This upright carries one side of an equipment plate on top of a field robot.

- Datum: the top of a 40 mm beam, on the post's centreline. An M8 cap screw comes up through the beam and stands 18.5 mm out of it.
- The plate lies on the post's front face, with 6.6 mm holes on the centreline at heights of 120 and 220 mm.
- A level rail, 30 mm square with an M8 thread in its end, butts on the right face with its middle at 363 mm.
- Plate and boxes weigh about 8 kg, half of it on this post, centred 170 mm up and 120 mm ahead. Allow jolts of 3 g.
- Outdoors, rain.
- 5 a year.

Everything that meets this post is a screw on a centreline, which suits slotted profile: the plate's screws go into nuts in the front groove, at any height. The 30 mm size matches the rail.

Half the load at 3 g is 118 N. Acting 120 mm ahead and 170 mm up, it bends the foot with 34 N m. The profile's outer faces give about 1,060 mm³, so the stress is 32 MPa.

The foot's core is tapped M8, 28 mm deep, for the beam's screw. At 363 mm a 14 mm counterbore, 9 mm deep, lets an M8 cap screw seat on the core from the left; a 9 mm hole takes it through to the rail. The post is sawn to 400 mm, 22 mm above the rail, and its top core stays plain for an end cap's peg. It is anodised.

The part in OpenSCAD (millimetres):

```openscad
// Box post.

$fn = 96;

TAP_DRILL = 6.8;  // M8
CLEAR = 9;  // M8, ISO 273, medium

// The 30 mm profile
size = 30;
groove = 9;
lip = 2.1;
skin = 2.1;
cavity = 16.5;
wall = 1.4;
web = 1.8;
SLOT = 8.2;
PROFILE_CORNER = 2;

// depth of the M8 thread in a core; room for an M8 cap screw's head
CORE_TAP = 28;
COUNTERBORE = 14;

BEAM_Z = 1160;
BEAM_TOP = BEAM_Z + 20;
BOX_RAIL_Z = 1543;
length = 400;

half = size / 2;
eps = 0.01;

// One groove, open towards +x.
module groove_section() {
    room = cavity / 2;
    slant = web / sqrt(2);
    core = half - groove;
    side = [
        [half + 1, SLOT / 2],
        [half - lip, SLOT / 2],
        [half - skin, room],
        [room + slant, room],
        [core, core - slant]
    ];
    polygon(concat(side, [for (i = [len(side) - 1 : -1 : 0]) [side[i][0], -side[i][1]]]));
}

// A slotted profile: a groove in each face, hollow corners and a core for an M8 thread.
module profile_section() {
    hollow = half - cavity / 2 - 2 * wall;
    inset = half - wall - hollow / 2;
    difference() {
        offset(r = PROFILE_CORNER)
            square(size - 2 * PROFILE_CORNER, center = true);
        for (turn = [0, 90, 180, 270])
            rotate(turn) groove_section();
        for (x = [-1, 1], y = [-1, 1])
            translate([x * inset, y * inset])
                square(hollow, center = true);
        circle(d = TAP_DRILL);
    }
}

// A counterbored hole across the post, its screw head on the -X side.
module counterbored_hole() {
    translate([groove - half, 0, 0])
        rotate([0, -90, 0])
            cylinder(d = COUNTERBORE, h = groove + eps);
    rotate([0, 90, 0])
        cylinder(d = CLEAR, h = size + 2 * eps, center = true);
}

difference() {
    linear_extrude(length) profile_section();
    translate([0, 0, BOX_RAIL_Z - BEAM_TOP]) counterbored_hole();
    translate([0, 0, -eps]) cylinder(r = 4, h = CORE_TAP + eps);
}
```
